Design the removable cover over the electrical bay at the front of a cabinet. The opening is 670 mm wide and 295 high; measure from its lower left corner and back from the front face.

On the lower rail stand two round pins, 13 mm across and 8 high, at x = 135 and 535, 20 mm back. At z = 255, two magnetic catches of 30 N, 8 to 24 mm in from either side, must hold the cover upright while its latches are open; their poles touch its back.

It carries two snap-in latches (cut-out 21 x 32) at x = 128 and 542, z = 243, which engage the rail above. It also carries a switch (32 x 28) at (87, 184) and a 16 mm lamp at (45, 133). Technicians take it off often. 40 a year.

The magnets decide the material: austenitic stainless or aluminium wouldn't stick, so this is DC01 steel, 1.2 mm, laser-cut, folded and powder-coated.

Its weight, about 2 kg, should rest on the rail and not on the latches. The lower flange therefore stands directly on the rail and reaches 34 mm back, over both pins. Its two slots are 13.4 mm wide and 15 long. That leaves 0.2 mm each side to place the panel, and some play front to back, so that it can tip out at the top before it is lifted off.

The other three edges have 12 mm flanges for stiffness and a 1.5 mm gap to the frame. Latches, switch and lamp sit in laser-cut openings at the given places; the lamp's hole is 16.2 mm.

The bay holds 230 V, and without an earth connection a loose wire could make the cover live. Before it is coated, an M5 x 10 earth stud is therefore welded to its back at x = 35, z = 75, and masked; a wire, long enough to lay the cover aside, joins it to the bay's earth terminal.

The model, in FreeCAD:

```python
"""Service panel. x runs from the middle of the cabinet, y back from its front face, z up from the floor; the opening's lower left corner is at x = -335, z = 605."""

import FreeCAD as App
import Part
from FreeCAD import Vector

WIDTH = 750
PROFILE = 40
FRAME_TOP = 940
MID = 585
HIGH = FRAME_TOP - PROFILE / 2
INNER = WIDTH / 2 - PROFILE
FRONT_Y = PROFILE / 2
PANEL_T, PANEL_GAP, PANEL_FLANGE = 1.2, 1.5, 12
UPPER_BAY = (MID + PROFILE / 2, HIGH - PROFILE / 2)
LATCH_X, LATCH_Z, PANEL_PIN_X = 207, 848, 200
LATCH_CUT = (21, 32)
POWER_SWITCH, LAMP = (-248, 789, 32, 28), (-290, 738)
EARTH_AT, EARTH_STUD = (-300, 680), (5, 10)  # the earth stud's (x, z); its thread and length
UP = Vector(0, 0, 1)
RIGHT = Vector(1, 0, 0)
BACK = Vector(0, 1, 0)
BOTH = (-1, 1)


def block(xs, ys, zs):
    return Part.makeBox(xs[1] - xs[0], ys[1] - ys[0], zs[1] - zs[0], Vector(xs[0], ys[0], zs[0]))


def rounded(points, radii):
    """Face inside the closed line through the points, its square corners rounded to the radii."""
    edges, corners = [], []
    for k, (p, r) in enumerate(zip(points, radii)):
        a = (points[k - 1] - p).normalize()
        b = (points[(k + 1) % len(points)] - p).normalize()
        middle = p + (a + b) * (r * (1 - 0.5 ** 0.5))
        corners.append((p + a * r, middle, p + b * r))
    for k, (start, middle, end) in enumerate(corners):
        if radii[k]:
            edges.append(Part.Arc(start, middle, end).toShape())
        edges.append(Part.LineSegment(end, corners[(k + 1) % len(corners)][0]).toShape())
    return Part.Face(Part.Wire(edges))


def folded(points, t, run):
    """Channel of sheet of thickness t that lies inside the line through the four points, bent to an inner radius of t."""
    a, b, c, d = points
    first, across, last = (a - b).normalize(), (c - b).normalize(), (d - c).normalize()
    other = [a + across * t, b + (across + first) * t, c + (last - across) * t, d - across * t]
    section = rounded([*points, *other[::-1]], [0, 2 * t, 2 * t, 0, 0, t, t, 0])
    return section.extrude(run)


def slot(x, y, z, between, width, depth):
    """Slot along y, cut upwards from z."""
    r, h = width / 2, between / 2
    a, b = Vector(x + r, y - h, z), Vector(x + r, y + h, z)
    c, d = Vector(x - r, y + h, z), Vector(x - r, y - h, z)
    outline = Part.Wire([
        Part.LineSegment(a, b).toShape(),
        Part.Arc(b, Vector(x, y + h + r, z), c).toShape(),
        Part.LineSegment(c, d).toShape(),
        Part.Arc(d, Vector(x, y - h - r, z), a).toShape(),
    ])
    return Part.Face(outline).extrude(UP * depth)


def within(ends, by):
    return ends[0] + by, ends[1] - by


def about(half, middle=0):
    return middle - half, middle + half


def cut_outs(cuts, ys):
    return [block(about(width / 2, x), ys, about(height / 2, z)) for x, z, width, height in cuts]


def make_service_panel():
    """Its deep lower flange stands on the rail, over two pins; two magnetic catches hold its top while the latches are open."""
    xs, (bottom, top) = within(about(INNER), PANEL_GAP), (UPPER_BAY[0], UPPER_BAY[1] - PANEL_GAP)

    x0, x1 = within(xs, 2 * PANEL_T)
    line = [(PANEL_FLANGE, top), (0, top), (0, bottom), (34, bottom)]
    panel = folded([Vector(x0, y, z) for y, z in line], PANEL_T, RIGHT * (x1 - x0))

    z0, z1 = within((bottom, top), 2 * PANEL_T)
    line = [(xs[0], PANEL_FLANGE), (xs[0], 0), (xs[1], 0), (xs[1], PANEL_FLANGE)]
    sides = folded([Vector(x, y, z0) for x, y in line], PANEL_T, UP * (z1 - z0))
    panel = panel.fuse(sides).removeSplitter()

    cuts = [slot(s * PANEL_PIN_X, FRONT_Y + 0.7, bottom, 1.6, 13.4, PANEL_T) for s in BOTH]
    cuts += cut_outs([POWER_SWITCH, *[(s * LATCH_X, LATCH_Z, *LATCH_CUT) for s in BOTH]], (0, PANEL_T))
    cuts.append(Part.makeCylinder(16.2 / 2, PANEL_T, Vector(LAMP[0], 0, LAMP[1]), BACK))
    panel = panel.cut(cuts)

    # welded to the back before coating, and masked
    stud = Part.makeCylinder(EARTH_STUD[0] / 2, EARTH_STUD[1], Vector(EARTH_AT[0], PANEL_T, EARTH_AT[1]), BACK)
    return panel.fuse(stud).removeSplitter()


result = make_service_panel()
Part.show(result)
```
